- Spaces and ties two upright plates, each 2 mm thick, in the nose of a small quadcopter. The plates must stand 19 mm apart, the width of the camera between them.
- An M2 x 6 screw enters each end through a plate.
- Three per craft, all alike; 18,000 a year.
- The top one is also the camera's tilt stop. The camera's pivot lies 11 mm below its axis and 3.3 mm forward. The camera's flat top is 9.2 mm above the pivot and must stop at level. Its 12 mm lens barrel must be able to swing at least 50° up.
- The lowest one carries a soft bumper that grips it all round.
- Loads: nose-first crashes of a 250 g craft. Outdoors; every gram counts.

The tilt stop sets the diameter. From the axis to the camera's top at level is 11 - 9.2 = 1.8 mm, so a 3.6 mm round bar touches exactly there. The same bar meets the lens barrel just past 63° up, beyond the 50° asked. A hexagon would stop the camera at a different angle each time it was fitted, and would grip the bumper unevenly.

Aluminium 6061 keeps it light, and black anodising protects it outdoors. It is turned from drawn bar and cut to 19 mm, the only length that matters, since the end faces set the plates' spacing.

Each screw passes 2 mm of plate and enters 4 mm. I tap 5.5 mm and drill 7 mm, so the screw never bottoms and the tap has room for chips. That leaves 5 mm solid in the middle and 0.8 mm of wall round the thread. Both end edges have a 0.2 mm chamfer.

The part in build123d (millimetres):

```python
"""Cross standoff."""

from build123d import *

CAGE_W = 19  # micro camera standard
M2 = 2
M2_PITCH = 0.4
STANDOFF_D, STANDOFF_TAP, STANDOFF_DRILL = 3.6, 5.5, 7  # tapped and drilled depths
UP = (Align.CENTER, Align.CENTER, Align.MIN)
DOWN = (Align.CENTER, Align.CENTER, Align.MAX)
length = CAGE_W

with BuildPart() as post:
    Cylinder(STANDOFF_D / 2, length, align=UP)
    chamfer(post.edges().filter_by(GeomType.CIRCLE), 0.2)
    Cylinder(M2 / 2, STANDOFF_TAP, align=UP, mode=Mode.SUBTRACT)
    Cylinder((M2 - M2_PITCH) / 2, STANDOFF_DRILL, align=UP, mode=Mode.SUBTRACT)
    with Locations((0, 0, length)):
        Cylinder(M2 / 2, STANDOFF_TAP, align=DOWN, mode=Mode.SUBTRACT)
        Cylinder((M2 - M2_PITCH) / 2, STANDOFF_DRILL, align=DOWN, mode=Mode.SUBTRACT)

result = post.part
```
